We need the catch that holds a keystone jack in its panel: 500,000 a year, indoors.

Measure y back from the jack's face and z up from its underside, which rests on the lower edge of the panel's opening. The upper edge is at z = 19.0 to 19.6, and the panel's front at y = 7.9 to 8.0. The jack swings in from behind, so the catch must give way by itself, then hold against the panel's front. A finger frees it with under 20 N.

The housing's top is at z = 16.1. Two lugs stand on it from y = 12.3 to 16.4. Their lips are 9.8 apart, with undersides at z = 18.2; below them the channel is 11.6 wide. Behind the lugs it is 13.1 wide up to y = 17.7, where studs are staked once the catch is in. It can only enter from behind.

The catch must bend by millimetres over a short length, which calls for a plastic spring. I mould it in acetal.

A head 13 wide sits behind the lugs, and two rails reach forward under their lips so that it can't tip. From the head an arm 1.0 thick runs forward, 9.6 wide at the root and 7.4 at the tip. Its two teeth rise to z = 20.5, which leaves 0.9 of overlap in the highest opening. In the lowest they sink 1.5, 8.85 from the head: strain is 1.5 × 1.0 × 1.5 / 8.85² = 2.9%, and the force about 13 N at a modulus of 2600 MPa.

The teeth's ramp starts at z = 18.4, below the lowest edge, so the panel pushes the arm down. A pad under the tip meets the housing after about 1.9 and stops a finger from overbending the arm.

The model, in FreeCAD:

```python
"""Panel latch."""

import FreeCAD as App
import Part
from FreeCAD import Vector

PLAY = 0.05
FIT = 0.1
FACE_H = 16
PANEL_BACK, PANEL_T = 9.5, 1.5
PANEL_FRONT = PANEL_BACK - PANEL_T - 2 * FIT
BODY_L = 17.7
BODY_H = 19.2
LUG_Y, LIP_END, LIP_T, LIP_GAP, CHANNEL_W = 12.3, 16.4, 1, 9.8, 13
LATCH_TIP, LATCH_TIP_W, LATCH_RISE, LATCH_NOSE = 5.7, 7.4, 0.1, 0.1
LATCH_ROOT_T = 1
LATCH_TIP_T = 1
TOOTH_H, TOOTH_GAP, TOOTH_LAND = 1.3, 1.4, 0.4
RAIL_Y, RAIL_W = 13.4, 0.85
PAD_Y, PAD_L, PAD_W, PAD_Z = 7, 1, 4, 17.95
CORNER_R = 0.5


def both_sides(half):
    """An outline, from the points of its right half."""
    return [*half, *[(-x, y) for x, y in reversed(half)]]


def bar(width, z0, z1, y0, y1, x=0):
    """A bar along the axis, from y0 to y1."""
    return Part.makeBox(width, y1 - y0, z1 - z0, Vector(x - width / 2, y0, z0))


def prism(points, width):
    """A side outline (y, z), drawn out across the jack."""
    corners = [Vector(-width / 2, y, z) for y, z in points]
    return Part.Face(Part.makePolygon(corners + corners[:1])).extrude(Vector(width, 0, 0))


top, root, floor, arm_w = BODY_H, LIP_END + PLAY, FACE_H + FIT, LIP_GAP - 2 * FIT
tip, crest = top + LATCH_RISE - LATCH_TIP_T, top + TOOTH_H

# Spring arm, with two teeth that catch the panel's face
latch = prism([(LATCH_TIP, tip), (root, top - LATCH_ROOT_T), (root, top), (LATCH_TIP, top + LATCH_RISE)], arm_w)
for side in (1, -1):
    latch = latch.fuse(
        bar((arm_w - TOOTH_GAP) / 2, top, crest, LATCH_TIP, PANEL_FRONT, x=side * (arm_w + TOOTH_GAP) / 4)
    )
# Lead-in, which starts below the edge of the panel's opening
latch = latch.cut(
    prism([(LATCH_TIP, tip + LATCH_NOSE), (PANEL_FRONT - TOOTH_LAND, crest), (LATCH_TIP, crest)], arm_w)
)
corners = [
    Vector(x, y, 0)
    for x, y in both_sides([(LATCH_TIP_W / 2, LATCH_TIP), (arm_w / 2, LUG_Y), (arm_w / 2, root)])
]
outline = Part.Face(Part.makePolygon(corners + corners[:1])).extrude(Vector(0, 0, crest))
latch = latch.common(outline).removeSplitter()
tooth_edges = [
    edge
    for edge in latch.Edges
    if all(abs(v.Z - crest) < 1e-4 and abs(v.Y - (PANEL_FRONT - TOOTH_LAND)) < 1e-4 for v in edge.Vertexes)
]
latch = latch.makeFillet(CORNER_R, tooth_edges)
# Pad, which meets the housing before the arm is overbent
latch = latch.fuse(bar(PAD_W, PAD_Z, tip + FIT, PAD_Y, PAD_Y + PAD_L))
# Head behind the lugs, and rails under their lips
latch = latch.fuse(bar(CHANNEL_W, floor, top, root, BODY_L))
for side in (1, -1):
    latch = latch.fuse(bar(RAIL_W, floor, top - LIP_T, RAIL_Y, root, x=side * (LIP_GAP + RAIL_W) / 2))

result = latch.removeSplitter()
Part.show(result)
```
